This cover closes the gearbox of a small servo, carries its mounting lugs and holds the upper ends of its shafts; 100,000 a year, -10 to 55 °C. Measured from the seam (z = 0) and the output axis, x toward the motor, the body is 40.5 x 20.2 mm from x = -10.2, with tray holes of 4.5 mm on 49 x 9.5 about x = 10.05. It holds a 10 x 2.5 bearing from z = 9.2 (218 N) round a 5.9 shaft, and 4.04 mm bushes at x = 11 and 20, faces at z = 9.1. Gears reach 17.6 mm across to z = 4.6 on the output axis, 14.6 to 8.9 at x = 11, and at x = 20 they reach 15.1 to 0.3, 10.4 to 4.5 and 5.04 to 9.0. Dowels of 1.5 x 2.2 stand at x = 6.8, y = ±8.4; 2 mm screws rise 6.2 mm at x = 10.05 ± 17.95, y = ±7.8. A gear lug, 2.2 wide, 7.4 in radius, z = 4.6 to 8.6, must stop 96° either side of -x at 1.99 N m.

One part has to hold a bearing, two bushes, stops and lugs in line, so I mould it in glass-filled nylon, with every feature along the pull and the parting under the lugs. The 17.6 mm gear leaves 1.3 mm a side in the 20.2 mm body, so the walls are 1.05.

The roof rises in steps over the gears: a keyhole-shaped platform over all three axes, a low arc beyond it at the motor end and a stepped boss round the bearing. The bearing's seat is 9.98 mm, a light push fit.

One dowel enters a 1.52 mm hole. The other has a slot 1.7 mm long across the case, so small errors in spacing don't jam it. Two ribs, 3.4 mm wide and cored, meet the lug between radii of 5.3 and 7.4 mm: 1.99 / 0.00635 = 313 N. The screws form their own threads in 1.7 mm pilots in the corner posts. The lugs are 2.6 mm thick, each with a sloping rib, and their holes open to the ends.

The model, in CadQuery:

```python
"""Top cover.

The origin is the middle of the servo's base, so the brief's seam lies at z = 27.2 here and its output axis at x = -10.05."""

import math
import cadquery as cq

LENGTH, WIDTH, CORNER_R = 40.5, 20.2, 0.6
DRAFT, INSIDE_R = 0.5, 0.3
COVER_Z = 27.2
SHOULDER_Z = 36.2
SCREW_INSET, POST = 2.3, 4.2  # case screws and their corner posts, from the outer faces
SCREW_X, SCREW_Y = LENGTH / 2 - SCREW_INSET, WIDTH / 2 - SCREW_INSET
SCREW_PILOT = 1.7
LEAD_IN = 0.3
# gears: module, teeth
MOTOR_PINION, FIRST_WHEEL = (0.3, 10), (0.3, 50)
THIRD_PINION, OUTPUT_WHEEL = (0.5, 10), (0.5, 34)


def centres(pinion, wheel):
    module, teeth = pinion
    return module * (teeth + wheel[1]) / 2


OUTPUT_X = 10.2 - LENGTH / 2
MIDDLE_X = OUTPUT_X + centres(THIRD_PINION, OUTPUT_WHEEL)
MOTOR_X = MIDDLE_X + centres(MOTOR_PINION, FIRST_WHEEL)
PRESS = 0.02
BUSH_L = 1.6
BUSH_FLANGE_T = 0.3
BUSH_SEAT = 4.0
COVER_BUSH_Z = 36.3
HUB_Z = 36.4
UPPER_BEARING_D, UPPER_BEARING_W = 10.0, 2.5
UPPER_SEAT = UPPER_BEARING_D - PRESS
SEAT_Z, SEAT_SPARE = HUB_Z + UPPER_BEARING_W, 0.1  # the upper bearing stands on the hub, and its seat is that much deeper
RELIEF = 0.2
STOP_LUG_T = 2.2
STOP_ANGLE = 96
COVER_WALL, ROOF = 1.05, 1.2
LUG_SPAN, LUG_T, LUG_R, SLOT_R = 56.6, 2.6, 2.4, 0.4
MOUNT_X, MOUNT_Y, MOUNT_D, MOUNT_SLOT = 49.0, 9.5, 4.5, 2.7  # standard-servo mounting holes
RIB_T, RIB_TIP, RIB_H, RIB_L = 1.2, 0.6, 2.4, 7.0
PLATFORM_Z, PLATFORM_R, PLATFORM_W, NECK_R = 38.2, 10.2, 17.7, 4.0
PAD_X0, PAD_X1, PAD_Z, BUMP_R, EDGE_R = 1.7, 15.0, 38.8, 2.3, 0.2
FIELD_X, FIELD_L, FIELD_W, FIELD_DEPTH, FIELD_R = 8.0, 11.2, 16.7, 0.15, 0.4
ARC_R, ARC_Z = 7.0, 37.6
BOSS_D, BOSS_Z, STEP_D, STEP_Z, SHAFT_HOLE = 13.2, 39.5, 11.3, 39.9, 6.2
BUSH_BOSS_D = 6.2
STOP_RIB_T, STOP_RIB_R, STOP_RIB_Z, STOP_CORE_L, STOP_CORE_W = 3.4, 5.3, 32.2, 2.4, 1.2  # cored, and leaning on the dowels' bosses
DOWEL_X = -3.25
DOWEL_Y = 8.4
DOWEL_D = 1.5
DOWEL_SLOT = 1.7
DOWEL_BOSS_D = 3.4
DOWEL_HOLE = DOWEL_D + 0.02
DOWEL_HOLE_L = 7.8
DOWELS = [(DOWEL_X, side * DOWEL_Y) for side in (1, -1)]
RECESS_DEPTH = 1.4
CASE_SCREW_L = 32


def level(z):
    return cq.Workplane("XY", origin=(0, 0, z))


def corners(x, y):
    return [(sx * x, sy * y) for sx in (-1, 1) for sy in (-1, 1)]


def pillar(places, d, z0, z1, angle=0.0):
    """A round boss or hole at each (x, y), d across at z0 and narrowing by the draft toward z1."""
    height, up = abs(z1 - z0), cq.Vector(0, 0, z1 - z0)
    far = d - 2 * height * math.tan(math.radians(angle))
    if angle:
        solids = [cq.Solid.makeCone(d / 2, far / 2, height, cq.Vector(x, y, z0), up) for x, y in places]
    else:
        solids = [cq.Solid.makeCylinder(d / 2, height, cq.Vector(x, y, z0), up) for x, y in places]
    return cq.Workplane(obj=cq.Compound.makeCompound(solids))


def rim_at(part, z, d):
    """The circles of diameter d that lie at height z."""
    return part.edges("%CIRCLE").filter(lambda e: abs(e.Center().z - z) < 1e-3 and abs(2 * e.radius() - d) < 0.05)


def rounded(length, width, radius):
    return cq.Sketch().rect(length, width).vertices().fillet(radius).reset()


def room(wall, post=POST, radius=0.45):
    """The inside of a case piece, between its walls and its four corner posts."""
    return (
        cq.Sketch()
        .rect(LENGTH - 2 * wall, WIDTH - 2 * wall)
        .push(corners(LENGTH / 2, WIDTH / 2))
        .rect(2 * post, 2 * post, mode="s")
        .reset()
        .vertices("not (<X or >X or <Y or >Y)")
        .fillet(POST - SCREW_INSET)
        .reset()
        .vertices("<X or >X or <Y or >Y")
        .fillet(radius)
        .reset()
    )


def keyhole(z, inset=0.0):
    """The platform's plan: round over the output gear, straight over the others."""
    r, neck, half = PLATFORM_R - inset, NECK_R + inset, PLATFORM_W / 2 - inset
    # centre of the neck's arc, from the output axis
    dx, dy = math.sqrt((r + neck) ** 2 - (half + neck) ** 2), half + neck
    touch_x, touch_y = OUTPUT_X + dx * r / (r + neck), dy * r / (r + neck)
    return (
        level(z)
        .moveTo(PAD_X1 - inset, -half)
        .lineTo(PAD_X1 - inset, half)
        .lineTo(OUTPUT_X + dx, half)
        .tangentArcPoint((touch_x, touch_y), relative=False)
        .threePointArc((OUTPUT_X - r, 0), (touch_x, -touch_y))
        .tangentArcPoint((OUTPUT_X + dx, -half), relative=False)
        .close()
    )


def gear_room():
    """The top cover's hollow, which follows the roof, less the bosses of the dowels and the two stop ribs"""
    ceiling = PLATFORM_Z - ROOF
    hollow = (
        level(COVER_Z)
        .placeSketch(room(COVER_WALL))
        .extrude(SHOULDER_Z - ROOF - COVER_Z, taper=DRAFT)
        .faces(">Z")
        .edges()
        .fillet(INSIDE_R)
        .union(keyhole(SHOULDER_Z - ROOF - INSIDE_R, ROOF + 0.1).extrude(PLATFORM_Z - SHOULDER_Z + INSIDE_R))
        .union(pillar([(MOTOR_X, 0)], 2 * (ARC_R - ROOF), SHOULDER_Z - ROOF, ARC_Z - ROOF, 2))
        .cut(pillar(DOWELS, DOWEL_BOSS_D + 0.1, ceiling, COVER_Z, DRAFT))
    )
    for side in (1, -1):
        plane = level(ceiling).center(OUTPUT_X, 0).transformed(rotate=(0, 0, side * (180 - STOP_ANGLE)))
        y = -side * (STOP_LUG_T + STOP_RIB_T) / 2
        rib = (
            plane.moveTo((STOP_RIB_R + WIDTH / 2) / 2, y)
            .rect(WIDTH / 2 - STOP_RIB_R, STOP_RIB_T)
            .extrude(STOP_RIB_Z - ceiling, taper=DRAFT)
        )
        # the core widens toward the rib's free end
        core = (
            plane.moveTo(STOP_RIB_R + COVER_WALL + STOP_CORE_L / 2, y)
            .slot2D(STOP_CORE_L, STOP_CORE_W)
            .extrude(STOP_RIB_Z - ceiling, taper=-DRAFT)
        )
        hollow = hollow.cut(rib.cut(core))
    return hollow


lug_top, ceiling = COVER_Z + LUG_T, PLATFORM_Z - ROOF
output, bushes = [(OUTPUT_X, 0)], [(MIDDLE_X, 0), (MOTOR_X, 0)]
outline = rounded(LENGTH, WIDTH, CORNER_R)  # the body's section

# the platform runs out flush with the walls
platform = (
    keyhole(SHOULDER_Z - 1)
    .extrude(PLATFORM_Z - SHOULDER_Z + 1)
    .faces(">Z")
    .edges()
    .fillet(EDGE_R)
    .intersect(level(COVER_Z).placeSketch(outline).extrude(PAD_Z - COVER_Z, taper=DRAFT))
)

# label pad with its sunk field, and the bump over the middle pin
pad_h = PAD_Z - PLATFORM_Z + 2 * EDGE_R
pad = (
    level(PLATFORM_Z - 2 * EDGE_R)
    .moveTo((PAD_X0 + PAD_X1) / 2, 0)
    .rect(PAD_X1 - PAD_X0, PLATFORM_W)
    .extrude(pad_h)
    .moveTo(MIDDLE_X + BUMP_R + 0.3, 0)
    .slot2D(4 * BUMP_R, 2 * BUMP_R)
    .extrude(pad_h)
    .faces(">Z")
    .edges()
    .fillet(EDGE_R)
)
field = cq.Workplane("XY", origin=(FIELD_X, 0, PAD_Z)).placeSketch(rounded(FIELD_L, FIELD_W, FIELD_R)).extrude(-FIELD_DEPTH)
pad = pad.cut(field)

# lugs: keyhole slots with rounded mouths, and rounded upper edges
lugs = (
    level(COVER_Z)
    .placeSketch(rounded(LUG_SPAN, WIDTH, LUG_R))
    .extrude(LUG_T, taper=DRAFT)
    .cut(level(COVER_Z).pushPoints(corners(MOUNT_X / 2, MOUNT_Y / 2)).circle(MOUNT_D / 2).extrude(LUG_T))
    .cut(level(COVER_Z).pushPoints(corners(LUG_SPAN / 2, MOUNT_Y / 2)).rect(LUG_SPAN - MOUNT_X, MOUNT_SLOT).extrude(LUG_T))
    .edges()
    .filter(
        lambda e: e.BoundingBox().zlen > 1
        and abs(e.Center().x) > LUG_SPAN / 2 - 0.1
        and abs(e.Center().y) < (MOUNT_Y + MOUNT_SLOT) / 2 + 0.1
    )
    .fillet(SLOT_R)
    .faces(">Z")
    .edges()
    .fillet(EDGE_R)
)

# ribs: they slope down and narrow toward the lugs' ends
wall = LENGTH / 2 - 0.1
half = [(wall, -RIB_T / 2), (wall + RIB_L, -RIB_TIP / 2), (wall + RIB_L, RIB_TIP / 2), (wall, RIB_T / 2)]
ribs = (
    cq.Workplane("XZ")
    .polyline([(-wall - RIB_L, lug_top), (wall + RIB_L, lug_top), (wall, lug_top + RIB_H), (-wall, lug_top + RIB_H)])
    .close()
    .extrude(RIB_T, both=True)
    .intersect(level(lug_top).polyline(half + [(-x, -y) for x, y in half]).close().extrude(RIB_H))
)

p = (
    level(COVER_Z)
    .placeSketch(outline)
    .extrude(SHOULDER_Z - COVER_Z, taper=DRAFT)
    .faces(">Z")
    .edges()
    .fillet(1.5 * EDGE_R)
    .union(platform)
    .union(pad)
)
# low arc over the second gear
p = p.union(pillar([(MOTOR_X, 0)], 2 * ARC_R, SHOULDER_Z, ARC_Z, 2))
p = rim_at(p, ARC_Z, 2 * ARC_R - 0.1).fillet(EDGE_R)
# two-step boss
p = p.union(pillar(output, BOSS_D, PLATFORM_Z, BOSS_Z, 1)).faces(">Z").edges().fillet(0.3)
p = p.union(pillar(output, STEP_D, BOSS_Z, STEP_Z)).faces(">Z").edges().fillet(0.15)
p = p.union(lugs).union(ribs).cut(gear_room())

# seats of the upper bearing and the two bushes, holes of the dowels, pilots of the case screws
seat_floor = SEAT_Z + SEAT_SPARE
p = (
    p.union(pillar(output, UPPER_BEARING_D + 2 * ROOF, ceiling, HUB_Z, 1))
    .cut(pillar(output, UPPER_SEAT, HUB_Z, seat_floor))
    .cut(pillar(output, UPPER_BEARING_D - 1, seat_floor, seat_floor + RELIEF / 2))
    .cut(pillar(output, SHAFT_HOLE, seat_floor, STEP_Z))
    .cut(pillar(output, UPPER_SEAT + 2 * LEAD_IN, HUB_Z, HUB_Z + LEAD_IN, 45))
    .union(pillar(bushes, BUSH_BOSS_D, ceiling, COVER_BUSH_Z + BUSH_FLANGE_T, 1))
    .cut(pillar(bushes, BUSH_SEAT, COVER_BUSH_Z, COVER_BUSH_Z + BUSH_L + 0.05))
    .cut(pillar(DOWELS[:1], DOWEL_HOLE, COVER_Z, COVER_Z + DOWEL_HOLE_L, DRAFT))
    .cut(level(COVER_Z).pushPoints(DOWELS[1:]).slot2D(DOWEL_SLOT, DOWEL_HOLE, 90).extrude(DOWEL_HOLE_L, taper=DRAFT))
    .cut(pillar(corners(SCREW_X, SCREW_Y), SCREW_PILOT, COVER_Z, RECESS_DEPTH + CASE_SCREW_L + 1))
)
p = rim_at(p, COVER_Z, SCREW_PILOT).chamfer(LEAD_IN)

result = p
```
